This plate ties together the outer ends of a robot's track axles. x runs forward from mid-wheelbase, z up from the ground.

- M8 roller axle screws, with 17.8 mm flanges: (-152, 51), (0, 51), (152, 51), (±110, 126).
- An M8 idler clamp screw travels from x = -294.75 to -273.75 at z = 85.
- An M8 set screw on the same line pushes forward on the plate's rear end. It sits in a leg 18 mm high that comes forward to x = -307.75.
- M8 screws with 13 mm heads behind the plate must come out through it: (±190, 88), (±76, 62), (±58, 111).
- Guard rivet nuts, 11 mm: x = ±294, z = 67.5 and 102.5.
- One roller may load its hole with 750 N; in a kerb drop the idler may load its screw with 950 N.
- Keep 30 mm above ground. Light, for wet use; 120 a year.

All the interfaces lie in one plane, so this is a flat laser-cut blank. I use 5 mm 5052-H32, light and resistant to water, with powder coating. Even if a clamped joint slips, 950 N on an 8 mm screw gives 950 / (8 × 5) = 24 MPa.

The edge dips round the road axles and rises round the upper ones, with less metal between. Its lowest point is 33.8 mm above ground, which still leaves about 8 mm beyond the middle screw's flange.

The idler slot is 29 × 8.5 mm, and its closed ends stop the screw. Behind it, 6 mm of metal takes the set screw's push; a 20 mm high recess lets the leg move forward. Six 16 mm holes pass the 13 mm screw heads. There are also six 6 mm holes.

The part in build123d (millimetres):

```python
"""Outer plate."""

import math
from build123d import *

BREAK = 0.3  # brushed onto the plate's open cut edges; the blank leaves the laser with none
PITCH, LINKS, TEETH = 21, 78, 23
BELT_T = 6
CLEAT_H = 5
WHEEL_D = 148
WHEEL_X = (LINKS - TEETH) * PITCH / 4
AXLE_Z = WHEEL_D / 2 + BELT_T + CLEAT_H
PLATE_T = 5
PLATE_END = 314
ROAD_D, ROAD_PITCH, UPPER_D, UPPER_X = 80, 152, 66, 110
ROAD_Z = CLEAT_H + BELT_T + ROAD_D / 2
UPPER_Z = AXLE_Z + WHEEL_D / 2 - UPPER_D / 2
ROLLERS = [(k * ROAD_PITCH, ROAD_Z) for k in (-1, 0, 1)] + [(k * UPPER_X, UPPER_Z) for k in (-1, 1)]
PLATE_TOP = [(55, 129, 250), (UPPER_X, 142, 40), (165, 130, 250), (262, 126, 60)]  # corners: x, z, radius
PLATE_BOTTOM = [(45, 42, 200), (107, 42, 200), (ROAD_PITCH, 34, 40), (195, 45, 200), (262, 52, 60)]
PLATE_KEEL, PLATE_END_H = (0, 33, 40), 58
FRAME_SCREWS = [(s * x, z) for x, z in ((190, 88), (76, 62), (58, 111)) for s in (-1, 1)]
ACCESS_D = 16
SMALL_HOLES, SMALL_D = [(s * x, z) for x, z in ((208, 119), (231, 61), (102, 61)) for s in (-1, 1)], 6
TENSION = (-6, 15)  # travel of the idler from where it stands
SLOT_W, FORK_WEB = 8.5, 6  # the clamp screw's slot, and the metal between it and the set screw's tip
BLOCK_H = 18
BLOCK_REACH = 34
GUARD_X, GUARD_PITCH = 294, 35
RIVET_NUT_HOLE = 11


def outline(corners):
    """A sketch through corners (u, v) or (u, v, radius)."""
    with BuildSketch() as sketch:
        Polygon(*[c[:2] for c in corners], align=None)
        for u, v, *radius in corners:
            if radius:
                fillet(sketch.vertices().sort_by_distance((u, v, 0))[0], radius[0])
    return sketch.sketch


def break_edges(builder, size, seats=()):
    """Breaks the cut edges on both faces of an upright plate, but for the screws' seats at the given (x, z)."""
    wires = [w for f in builder.faces().filter_by(Axis.Y) for w in f.wires()]
    middles = [w.bounding_box().center() for w in wires]
    if size:
        chamfer([e for w, m in zip(wires, middles) if all(math.dist((m.X, m.Z), seat) > 1 for seat in seats) for e in w.edges()], size)


SLOT_X = (-WHEEL_X + TENSION[0] - 8 / 2, -WHEEL_X + TENSION[1] + 8 / 2)  # its ends stop the M8 clamp screw
TIP_X = SLOT_X[0] - FORK_WEB  # the face that the set screw pushes on
AXLE_SEATS = [*ROLLERS, (sum(SLOT_X) / 2, AXLE_Z)]
GUARD_SCREWS = [(end * GUARD_X, AXLE_Z + s * GUARD_PITCH / 2) for end in (-1, 1) for s in (-1, 1)]


def plate_sketch(front):
    """The wavy plate up to x = front, with the roller holes, the idler's slot, and seats for the adjuster's leg and screw."""
    top, bottom = [[(-x, z, r) for x, z, r in row[::-1]] + middle + [c for c in row if c[0] < front] for row, middle in ((PLATE_TOP, []), (PLATE_BOTTOM, [PLATE_KEEL]))]
    rear_h, front_h = PLATE_END_H / 2, PLATE_END_H / 2 if front == PLATE_END else PLATE_END_H / 2 + 8
    leg_room = -WHEEL_X + TENSION[1] - BLOCK_REACH + 0.5
    with BuildSketch() as sketch:
        add(outline([(-PLATE_END, AXLE_Z - rear_h, 8), *bottom, (front, AXLE_Z - front_h, 8), (front, AXLE_Z + front_h, 8), *top[::-1], (-PLATE_END, AXLE_Z + rear_h, 8)]))
        with Locations((-PLATE_END, AXLE_Z)):
            RectangleRounded(2 * (leg_room + PLATE_END), BLOCK_H + 2, 1, mode=Mode.SUBTRACT)
            Rectangle(2 * (TIP_X + PLATE_END), SLOT_W, mode=Mode.SUBTRACT)
        with Locations((sum(SLOT_X) / 2, AXLE_Z)):
            SlotOverall(SLOT_X[1] - SLOT_X[0], SLOT_W, mode=Mode.SUBTRACT)
        with Locations(*ROLLERS):
            Circle(SLOT_W / 2, mode=Mode.SUBTRACT)
    return sketch.sketch


edge = BREAK

with BuildPart() as plate:
    with BuildSketch(Plane.XZ):
        add(plate_sketch(PLATE_END))
        for places, d in ((FRAME_SCREWS, ACCESS_D), (SMALL_HOLES, SMALL_D), (GUARD_SCREWS, RIVET_NUT_HOLE)):
            with Locations(*places):
                Circle(d / 2, mode=Mode.SUBTRACT)
    extrude(amount=PLATE_T / 2, both=True)
    break_edges(plate, edge, AXLE_SEATS + GUARD_SCREWS)

result = plate.part
```
